Hang an 80 W motor under a robot's waist plate, and carry its heat up into that plate. Datum: the plate's underside on the waist axis; depths go down, X is forward.

The plate offers two M4 threads, 7.2 mm deep, 54.1 mm from the axis at ±11° to X. A gear flange 93 mm across and 8 mm deep is already there. The motor's mounting plate must sit at 29 mm depth, on two M4 screws at X47.1, Y±27.5; it slides 2 mm to set the belt. The motor's axis is at X44.1. Its shaft ends at 10 mm depth and carries a pulley 36 mm across, from 12.5 to 21.5 mm, whose belt runs back to the waist axis.

Stay within 63 mm of the waist axis, as the drive goes in through a round opening. The belt pulls with 46 N at peak, and the motor weighs 0.56 kg. Yearly need: 800.

Heat decides the material and form: short, thick aluminium with wide faces at both ends. It is milled from 6061-T6 flat bar, first with the legs up, then turned over and faced to the 29 mm height that sets the belt's plane.

In plan it is a piece of a ring, from 46.7 to 61.5 mm radius. The inside nests round the gear flange with 0.2 mm to spare, and the outside stays within the 63 mm opening.

A 42 mm wide channel straddles the 36 mm pulley with nearly 3 mm a side and lets the belt out toward the axis. It leaves two legs joined by an 8 mm bridge, which clears the shaft's end by 2 mm. The two M4 heads are sunk 4 mm into the bridge, so they stay 4.5 mm clear of the pulley. Each leg has an M4 thread 9 mm deep for the motor's plate. Against a 46 N belt pull the legs are far stronger than needed; their section is there for heat.

CAD program (OpenSCAD, mm):

```openscad
/*
Waist motor saddle.

Z points up from the robot's foot. The waist plate's underside is at Z136, and the saddle hangs from there down to Z107.
*/

$fn = 96;

eps = 0.01;

PITCH = 0.7;  // M4
CLEAR = 4.5;  // M4
POINT = 0.5 / tan(59);
BASE_TOP = 143;
WAIST_SPIGOT = 7;
FLANGE_D = 93;

// Belt from the waist motor to the reducer
WHEEL = 42;
PINION = 35;
BELT_LENGTH = 204;
BELT_PITCH = 3;

SADDLE_R = [FLANGE_D / 2 + 0.2, 61.5];
SADDLE_ANGLE = 38;
SADDLE_HEIGHT = 29;
SADDLE_BRIDGE = 8;
SADDLE_GAP = 42;
SADDLE_CORNER = 2;
SADDLE_BOLT_ANGLE = 11;
SADDLE_GRIP = 4;
WAIST_PLATE_BOLTS = [[-3, 27.5], [-3, -27.5]];
CHANNEL_CORNER = 8.5;

SADDLE_TOP = BASE_TOP - WAIST_SPIGOT;
SADDLE_FOOT = SADDLE_TOP - SADDLE_HEIGHT;
BRIDGE_FOOT = SADDLE_TOP - SADDLE_BRIDGE;

// Distance from motor to reducer at which the belt is taut.
function centres() =
    let (
        free = BELT_LENGTH - BELT_PITCH * (WHEEL + PINION) / 2,
        step = BELT_PITCH * (WHEEL - PINION) / PI
    )
    (free + sqrt(free^2 - 2 * step^2)) / 4;

// A blind M4 thread, going up from its mouth at Z0, with the drill's point above it.
module tap(d, depth) {
    core = d - PITCH;
    deeper = 2 * PITCH;
    rotate_extrude()
        polygon([
            [0, -eps],
            [d / 2, -eps],
            [d / 2, depth],
            [core / 2, depth],
            [core / 2, depth + deeper],
            [0, depth + deeper + POINT * core]
        ]);
}

module saddle_outline() {
    offset(r = SADDLE_CORNER) offset(delta = -SADDLE_CORNER)
        intersection() {
            difference() {
                circle(SADDLE_R[1], $fn = 360);
                circle(SADDLE_R[0], $fn = 360);
            }
            polygon([
                [0, 0],
                for (way = [-1, 1])
                    2 * SADDLE_R[1] * [cos(way * SADDLE_ANGLE), sin(way * SADDLE_ANGLE)]
            ]);
        }
}

// The channel that straddles the motor's pulley.
module channel() {
    translate([SADDLE_R[0] + 5, 0, SADDLE_FOOT - eps])
        linear_extrude(SADDLE_HEIGHT - SADDLE_BRIDGE + eps)
            offset(r = CHANNEL_CORNER)
                square(SADDLE_GAP - 2 * CHANNEL_CORNER, center = true);
}

// A clearance hole through the bridge, with a flat for the screw's head.
module bridge_hole() {
    translate([0, 0, -eps])
        cylinder(d = CLEAR, h = SADDLE_BRIDGE + 2 * eps);
    translate([0, 0, -eps])
        cylinder(d = 8, h = SADDLE_BRIDGE - SADDLE_GRIP + eps);
}

// It nests round the reducer's flange, straddles the motor's pulley, and leads the motor's heat into the waist plate.
module waist_motor_saddle() {
    difference() {
        translate([0, 0, SADDLE_FOOT])
            linear_extrude(SADDLE_HEIGHT)
                saddle_outline();

        channel();

        for (a = [-SADDLE_BOLT_ANGLE, SADDLE_BOLT_ANGLE])
            rotate([0, 0, a])
                translate([(SADDLE_R[0] + SADDLE_R[1]) / 2, 0, BRIDGE_FOOT])
                    bridge_hole();

        for (p = WAIST_PLATE_BOLTS)
            translate([centres() - p[0], p[1], SADDLE_FOOT])
                tap(4, 9);
    }
}

waist_motor_saddle();
```
